- Petrol tank of a drone: 6.5 litres usable, with at least a tenth of that as air above it.
- It stands in a round metal tub, 264 mm inside, on the aircraft's axis. The balance must not shift as it empties. The tub also catches spilt petrol at its rim, which must run down past the tank to a drain in the tub's floor.
- Height: up to 160 mm, so that the filler cap still fits under the lid.
- Fittings, all on top: a polyethylene filler neck that is welded on, with a 42 mm flange and a collar for a 32 mm hole, which reaches 25 mm down from the tank's top and so sets the highest level; and two rubber bushes for 14 mm holes in a wall of about 2 mm, one for pickup and vent, one for the level probe.
- Air must gather at the vent.
- Two crossed straps pull it down into the tub.
- Load: 4.8 kg of fuel at up to three times its weight, with vibration.
- 30 a year; tooling money is short.

A closed hollow body at 30 a year points to rotational moulding, whose tool costs far less than one for blow moulding. The material is HDPE, because the filler neck must weld to it. The wall is 1.8 mm, which suits the rubber bushes.

A round tank fills the tub and keeps its fuel centred. At 256 mm across it has 4 mm of play all round while it is new. The sides rise to 142 mm, then a cone leads up to a flat crown at 156 mm. The tank holds 7.2 litres; filled to 134 mm it has 6.5 litres and 0.7 of air, 11 per cent of the fuel.

The play is there because polyethylene grows by about 2 per cent in petrol. A tank 260 mm across would grow to 265: it would jam in the tub, and spilt petrol could no longer run down to the drain. From 256 mm it grows to 261, which leaves 1.4 mm all round; the height grows to 159 mm, which still fits. With the neck's collar at 25 mm, filling would stop at 131 mm, with only 6.3 litres. The neck's designer is therefore asked to cut the collar to 22 mm, which sets the level at 134 mm.

All three holes are in the crown, the highest place, so the air collects at the vent. The filler is 40 mm off centre, the pickup 30 mm to the other side and the probe 49 mm forward, which keeps their flanges on the flat. Radii of 30 mm at the foot and 20 mm at the shoulders help the melt to coat evenly and give the straps a smooth path.

The model, in FreeCAD:

```python
"""Tank."""

import math

import FreeCAD as App
import Part
from FreeCAD import Vector

TANK_R, TANK_SIDE, TANK_H, TANK_CROWN_R, TANK_WALL = 128, 142, 156, 64, 1.8  # holds 7.2 litres; grows by 2 per cent in petrol, to 261 mm across
TANK_HEEL = 30
TANK_SHOULDER = 20
NECK_AT = (-40, 0)
FILLER_D = 32
PICKUP_AT = (30, 0)
PROBE_AT = (0, -49)
TANK_PORT_D = 14


def pierce(shape, holes, depth=4):
    """Drills the listed holes through a thin wall of the shape."""
    return shape.cut([Part.makeCylinder(d / 2, depth + 1, place - Vector(0, 0, depth)) for place, d in holes])


def tank_body(inset=0):
    """A round tank with a conical top and a flat crown, under which the air gathers at the vent."""
    outline = [Vector(0, 0, 0), Vector(TANK_R, 0, 0), Vector(TANK_R, 0, TANK_SIDE), Vector(TANK_CROWN_R, 0, TANK_H), Vector(0, 0, TANK_H)]
    bottom = Vector(0, 0, inset)
    top = Vector(0, 0, TANK_H - inset)
    edges = []
    start = bottom
    for i, radius in ((1, TANK_HEEL), (2, TANK_SHOULDER), (3, TANK_SHOULDER)):
        corner = outline[i]
        back = (outline[i - 1] - corner).normalize()
        ahead = (outline[i + 1] - corner).normalize()
        bisector = (back + ahead).normalize()
        half_angle = back.getAngle(ahead) / 2
        centre = corner + bisector * (radius / math.sin(half_angle))
        run = radius / math.tan(half_angle)
        # the inset arc keeps the centre of the outer one
        scale = (radius - inset) / radius
        first = centre + (corner + back * run - centre) * scale
        middle = centre - bisector * (radius - inset)
        last = centre + (corner + ahead * run - centre) * scale
        edges.append(Part.LineSegment(start, first).toShape())
        edges.append(Part.Arc(first, middle, last).toShape())
        start = last
    edges.append(Part.LineSegment(start, top).toShape())
    edges.append(Part.LineSegment(top, bottom).toShape())
    section = Part.Face(Part.Wire(edges))
    return section.revolve(Vector(0, 0, 0), Vector(0, 0, 1), 360)


TANK_HOLES = [(Vector(*NECK_AT, TANK_H), FILLER_D), (Vector(*PICKUP_AT, TANK_H), TANK_PORT_D), (Vector(*PROBE_AT, TANK_H), TANK_PORT_D)]

tank = tank_body().cut(tank_body(TANK_WALL))
tank = pierce(tank, TANK_HOLES)

result = tank
Part.show(result)
```
